Behind the thin front panel of an oven cabinet, this part holds the two screws of the door latch's keeper.

The datum is the midpoint between the screws, on the panel's back.

1. The screws are M5 × 12, one 33 above and one 33 below. They pass the keeper, 2 thick, and the panel, 2 thick.
2. The keeper is set to the latch when the door is hung. By then the space behind is closed, and no tool can reach the screws' ends.
3. The door's springs push on the latch with 100 N, and a user may pull with 100 N more; both act straight out from the panel.
4. Room: 24 toward the chamber's opening, 22 toward an inner wall, and 9 deep, where insulation begins.
5. The oven sells 600 a year.

Fixed threads are needed, since nobody can hold a nut once the door is hung. The panel's 2 mm would give an M5 screw two and a half turns. A 6 mm plate gives seven and a half, and each screw carries (100 + 100) / 2 = 100 N, plus some prying by the keeper.

The plate is S235, 24 × 90 × 6 with corners of radius 3, laser cut and then drilled and tapped in a jig. One piece for both screws keeps their spacing of 66 whatever happens when it is welded in. A margin of 12 mm beyond each hole's centre leaves 9.5 mm of metal round the thread.

Its half width of 12 stays 12 mm from the chamber's opening and 10 from the inner wall. In depth, a screw of 12 passes 4 mm of sheet and the 6 mm plate and shows 2 mm behind. That adds up to 8 of the 9 mm available, so the insulation is not touched.

The model, in build123d:

```python
"""Keeper nut plate."""

from build123d import *

BOTH = (-1, 1)
CUT = Mode.SUBTRACT
NUT_PLATE_W = 24
NUT_PLATE_T = 6
KEEPER_SPAN = 66


def rounds(d, z0, z1, at=((0, 0),), plane=Plane.XY, mode=Mode.ADD):
    """Cylinders that stand square on a plane, from z0 to z1 above it."""
    with Locations(*[plane.location * Pos(u, v, (z0 + z1) / 2) for u, v in at]):
        Cylinder(d / 2, abs(z1 - z0), mode=mode)


def holes(d, z0, z1, at=((0, 0),), plane=Plane.XY):
    rounds(d, z0, z1, at, plane, CUT)


def pair(span, along="x"):
    return [(s * span / 2, 0) if along == "x" else (0, s * span / 2) for s in BOTH]


def panel(w, h, r, plane=Plane.XY, at=(0, 0), band=0):
    """A rectangle with round corners; with band, a frame of that width inside it."""
    with BuildSketch(plane) as sketch:
        with Locations(at):
            RectangleRounded(w, h, r)
            if band:
                RectangleRounded(w - 2 * band, h - 2 * band, max(r - band, 0.5), mode=CUT)
    return sketch.sketch


w = NUT_PLATE_W
h = KEEPER_SPAN + NUT_PLATE_W
t = NUT_PLATE_T
r = 3
hole = 5
at = pair(KEEPER_SPAN, "y")

with BuildPart() as part:
    extrude(panel(w, h, r), t)
    if hole:
        holes(hole, 0, t, at)

result = part.part
```
